- Closes the round hollow on the outside of a camera bracket's cheek, for looks and to keep dirt out.
- Datum: the cheek's outer face at its level middle line, z 0, negative into the hollow; mm. Above and below that line the face falls back at 1 degree, which makes 0.12 at the hollow's edge.
- Hollow: 13.98 across at the face, narrowing to 13.9 at its floor, 4 deep. The cheek round it is 16.2 across.
- Outside, the drone's body passes 0.6 from the cheek's face, so nothing may stand out.
- No working load; it must stay in through landings and handling.
- Left and right sides take the same piece: 200,000 a year.

Nothing pulls on this cap, so it only has to sit straight and stay flush. I mould it in ABS, 13.86 mm across, which leaves about 0.06 mm a side at the mouth for glue. A plain disc about 1 mm thick could tip in the hole. A skirt 2.5 mm deep and 1.1 mm thick guides it and gives the glue its area, and it still ends 1.35 mm short of the hollow's floor, so the cap can't be held up there. But nothing in the hollow stops the cap at the right depth either, and with its face at z 0 the flat rim would stand up to 0.12 mm proud at top and bottom, where the cheek falls back. So the cap is glued in with its rim 0.15 mm below z 0, which keeps it at least 0.03 mm under the cheek all round. A pusher that stops on the cheek's face and has a 13 mm nose standing 0.15 mm out sets this depth; it runs in a guide, because a loose one could rock on the cheek's two slopes and tip the cap.

The middle of the outer face is dished by 0.3 to 0.4 mm inside a flat rim, and the outer edge is rounded 0.3 mm. The piece is fully round, so it goes in at any angle and fits both sides.

The part in build123d (millimetres):

```python
"""Cheek cap."""

import math
from build123d import *

CHEEK_BORE = 14
SUNK = 0.15  # the rim lies this far under the cheek's face, which falls back above and below its middle line


def cos(degrees):
    return math.cos(math.radians(degrees))


def tan(degrees):
    return math.tan(math.radians(degrees))


def corners(points):
    """Each corner with the directions in which the outline comes and goes."""
    for a, b, c in zip([points[-1], *points[:-1]], points, [*points[1:], points[0]]):
        yield Vector(b[:2]), (b[2] if len(b) > 2 else 0), (Vector(b[:2]) - Vector(a[:2])).normalized(), (Vector(c[:2]) - Vector(b[:2])).normalized()


def shifted(points, inset):
    """The outline moved inward."""
    moved = []
    for p, r, u, v in corners(points):
        p += Vector(-u.Y - v.Y, u.X + v.X) * (inset / (1 + u.dot(v)))
        moved.append((p.X, p.Y, r and max(r - math.copysign(1, u.cross(v).Z) * inset, 0.3)))
    return moved


def outline(points, inset=0):
    """A closed wire through the corners, rounded where they have a radius."""
    turns = []
    for p, r, u, v in corners(shifted(points, inset)):
        half = u.get_angle(v) / 2
        turns.append((p - u * (r * tan(half)), p + (v - u).normalized() * (r / cos(half) - r) if r else None, p + v * (r * tan(half))))
    edges = []
    for (start, crown, end), following in zip(turns, [*turns[1:], turns[0]]):
        edges += [Edge.make_three_point_arc(start, crown, end)] if crown is not None else []
        edges.append(Edge.make_line(end, following[0]))
    return Wire(edges)


def turned(profile, x=0):
    """A solid of revolution about z from an (r, z) outline."""
    return Pos(x, 0, 0) * Rot(0, 0, 180) * Solid.revolve(Face(Plane.XZ * outline(profile)), 360, Axis.Z)


r, depth = CHEEK_BORE / 2 - 0.07, 2.5
with BuildPart() as cap:
    add(Pos(0, 0, -SUNK) * turned([(0, -1.55), (r - 1.15, -1.4), (r - 1.1, -depth), (r, -depth), (r, 0, 0.3), (r - 1.2, 0), (r - 1.8, -0.3), (0, -0.4)]))

result = cap.part
```
